Floor of a rail-hung robot; it carries the extinguisher and equipment. Coordinates (x across, y rearward) are from its centre, mm.

- Side plates above, 9.5 thick, inner faces x ±104; M5 from below at y −118, −45, 14, 134 (x > 0), signs reversed at x < 0.
- Tank mount below: M8, 120 square about (0, −75), 570 N down; 30 mm spigot rises 7.
- Pod: M5 (±82, −55/−77).
- Battery: M6 (±92, 78); M4 (±96, 29.5/126.5).
- Camera housing below: M4 (±30, 85/171); leads rise near (0, 131).
- Switch: M5 (−57, 137/165).
- Brackets: M5 (±87/±98, −98).
- Clamps: M4 (±62, −176), (±74, −162).
- Sockets: M3 (89/107, −126.5), lead (91.5, −137); M10 × 1 (−92, −133).
- End covers start at y ±145.5; inside, their end walls stand at y ±198 and their corners slant from (±100, ±149) to (±56, ±198); front recess, 78 wide, reaches y −159.
- Damp; handled. 60 yearly.

Most neighbours screw into this plate, so it has to be thick enough for threads. I laser-cut it from 9.53 mm 6061, then drill and tap it in a jig. Everything hung below it gets a full thread without nuts.

The tank's 570 N enters at bolts 49 mm inside the side plates' screws: 285 × 49 = 14 N m. Even if only the 120 mm between the bolts works, less the 38 mm opening, the stress is about 11 MPa.

That opening clears the mount's spigot by 4 mm all round. A second one, 56 × 62 mm, passes the camera leads. The plate is 227 mm wide and 394 mm long. Its ends narrow inside the covers, and a notch 80 mm wide clears the front recess by 1 mm.

Pod and switch screws are countersunk, so their heads don't stand proud below. Outline and openings are chamfered 0.5 mm on both faces for hands and cables, and the plate is powder coated. The 6.5 mm hole for the sockets' lead has the same chamfer on both rims, which could chafe the lead if they were left sharp.

CAD program (FreeCAD, mm):

```python
"""Floor plate."""

import math
import FreeCAD as App
import Part
from FreeCAD import Vector

PLATE = 9.53
HALF_W = 104
SIDE_Y = 145
OUTER_W = HALF_W + PLATE
FLOOR_CHAMFER = 0.5  # round the floor plate, its two openings and the hole for the sockets' lead, on both faces, for hands and cables
FLOOR_SCREW_YS = (-118, -45, 14, 134)
WALL = 3
SEAM = 0.5
PANEL_Y = 203
RECESS_X = 36
SLAB_T = 5
RECESS_Y = 164
POD_Y = -43
POD_FEET = [(x, z) for x in (-82, 82) for z in (12, 34)]
BATTERY_Y = 78
STAY_X = 92
TRAY_SCREW = (96, 48.5)
VIDEO_Y, THERMAL_Y, CASE_ROOM, CASE_EAR, CASE_SCREW_X = 111, 145, (66, 301, 17), (12, 4), 30  # the room's half width, floor and length past a camera's axis
CASE_YS = (VIDEO_Y - CASE_ROOM[2] - WALL, THERMAL_Y + CASE_ROOM[2] + WALL)
CAMERA_SLOT = (56, 62)
CAMERA_SLOT_Y = 131
HUB_AT = (-57, 151)
HUB_SCREW_Y = 14
TANK_Y = -75
TANK_BOLT = 60
SOCKET_PILOT = 30
WING_Y = -98
WING_SCREW_XS = (87, 98)
CAN_X = 95
CAN_Y = -198
CLAMP_SCREWS = [(-33, 22), (-21, 36)]  # from the cylinder's axis
OUTLET_AT = (98, -133)
LEFT_OUTLET_AT = (-92, -133)
OUTLET_SCREWS, OUTLET_PORTS = [(x, 6.5) for x in (-9, 9)], [(x, -4) for x in (-6.5, 6.5)]
CLEAR = {3: 3.4, 4: 4.5, 5: 5.5, 6: 6.6, 8: 9, 12: 13.5}


def blend(before, corner, after, radius):
    """Start, middle and end of the arc that rounds a corner."""
    u, v = (before - corner).normalize(), (after - corner).normalize()
    half = u.getAngle(v) / 2
    run = radius / math.tan(half)
    return corner + u * run, corner + (u + v).normalize() * (radius / math.sin(half) - radius), corner + v * run


def outline(corners):
    """A face within corners (x, y, radius)."""
    points = [Vector(x, y, 0) for x, y, r in corners]
    arcs = [blend(points[k - 1], points[k], points[(k + 1) % len(points)], c[2]) for k, c in enumerate(corners)]
    edges = []
    for arc, following in zip(arcs, arcs[1:] + arcs[:1]):
        edges.append(Part.Arc(*arc).toShape())
        edges.append(Part.makeLine(arc[2], following[0]))
    return Part.Face(Part.Wire(edges))


def both_sides(half):
    """The corners of the right half, followed by their mirror images."""
    return half + [(-c[0], *c[1:]) for c in reversed(half) if c[0]]


def drilled(x, y, d, countersink=None):
    """The tool for a hole through the plate, countersunk from below."""
    if countersink is None:
        return Part.makeCylinder(d / 2, PLATE, Vector(x, y, 0))
    sink = (countersink - d) / 2
    cone = Part.makeCone(countersink / 2, d / 2, sink, Vector(x, y, 0))
    return cone.fuse(Part.makeCylinder(d / 2, PLATE - sink, Vector(x, y, sink)))


def tapped(x, y, size):
    """The tool for a thread through the plate, at its major diameter."""
    return drilled(x, y, size)


FLOOR_EDGE = [(OUTER_W, SIDE_Y - SEAM, 2), (100, SIDE_Y - SEAM, 2), (53, PANEL_Y - SLAB_T - 1, 2)]
FLOOR_NOTCH = [(RECESS_X + WALL + 1, PANEL_Y - SLAB_T - 1, 2), (RECESS_X + WALL + 1, RECESS_Y - SLAB_T - 1, 1)]  # for the front recess
FLOOR_CORNERS = both_sides([(x, -y, r) for x, y, r in reversed(FLOOR_EDGE + FLOOR_NOTCH)] + FLOOR_EDGE)
TANK_BOLTS = [(x, TANK_Y + y) for x in (-TANK_BOLT, TANK_BOLT) for y in (-TANK_BOLT, TANK_BOLT)]
CLAMP_BOLTS = [(s * (CAN_X + x), CAN_Y + y) for s in (1, -1) for x, y in CLAMP_SCREWS]
CASE_SCREWS = [(x, y) for x in (-CASE_SCREW_X, CASE_SCREW_X) for y in (CASE_YS[0] - CASE_EAR[0] / 2, CASE_YS[1] + CASE_EAR[0] / 2)]
TRAY_SCREWS = [(s * TRAY_SCREW[0], e * TRAY_SCREW[1]) for s in (1, -1) for e in (1, -1)]
OUTLET_LEAD = (OUTLET_AT[0] + OUTLET_PORTS[0][0], OUTLET_AT[1] + OUTLET_PORTS[0][1])
FLOOR_HOLES = ([drilled(s * (HALF_W + PLATE / 2), s * y, CLEAR[5]) for s in (1, -1) for y in FLOOR_SCREW_YS]
               + [drilled(x, POD_Y - z, CLEAR[5], countersink=11.2) for x, z in POD_FEET]
               + [tapped(x, y, 8) for x, y in TANK_BOLTS]
               + [tapped(x, y, 4) for x, y in CLAMP_BOLTS + CASE_SCREWS]
               + [tapped(s * x, WING_Y, 5) for s in (1, -1) for x in WING_SCREW_XS]
               + [drilled(x, BATTERY_Y, CLEAR[6]) for x in (-STAY_X, STAY_X)]
               + [tapped(x, BATTERY_Y + y, 4) for x, y in TRAY_SCREWS]
               + [drilled(HUB_AT[0], HUB_AT[1] + y, CLEAR[5], countersink=11.2) for y in (-HUB_SCREW_Y, HUB_SCREW_Y)]
               + [tapped(OUTLET_AT[0] + x, OUTLET_AT[1] + y, 3) for x, y in OUTLET_SCREWS]
               + [tapped(*LEFT_OUTLET_AT, 10)])

slot_corners = both_sides([(CAMERA_SLOT[0] / 2, CAMERA_SLOT_Y + e * CAMERA_SLOT[1] / 2, 6) for e in (-1, 1)])
openings = [
    drilled(0, TANK_Y, SOCKET_PILOT + 8),
    outline(slot_corners).extrude(Vector(0, 0, PLATE)),
    drilled(*OUTLET_LEAD, 6.5),  # here and not among the drilled holes, so that its rims are chamfered too
]

part = outline(FLOOR_CORNERS).extrude(Vector(0, 0, PLATE)).cut(openings).Solids[0]
rims = [e for e in part.Edges if abs(e.CenterOfMass.z - PLATE / 2) > PLATE / 2 - 0.01]
part = part.makeChamfer(FLOOR_CHAMFER, rims)
part = part.cut(FLOOR_HOLES)

result = part
Part.show(result)
```
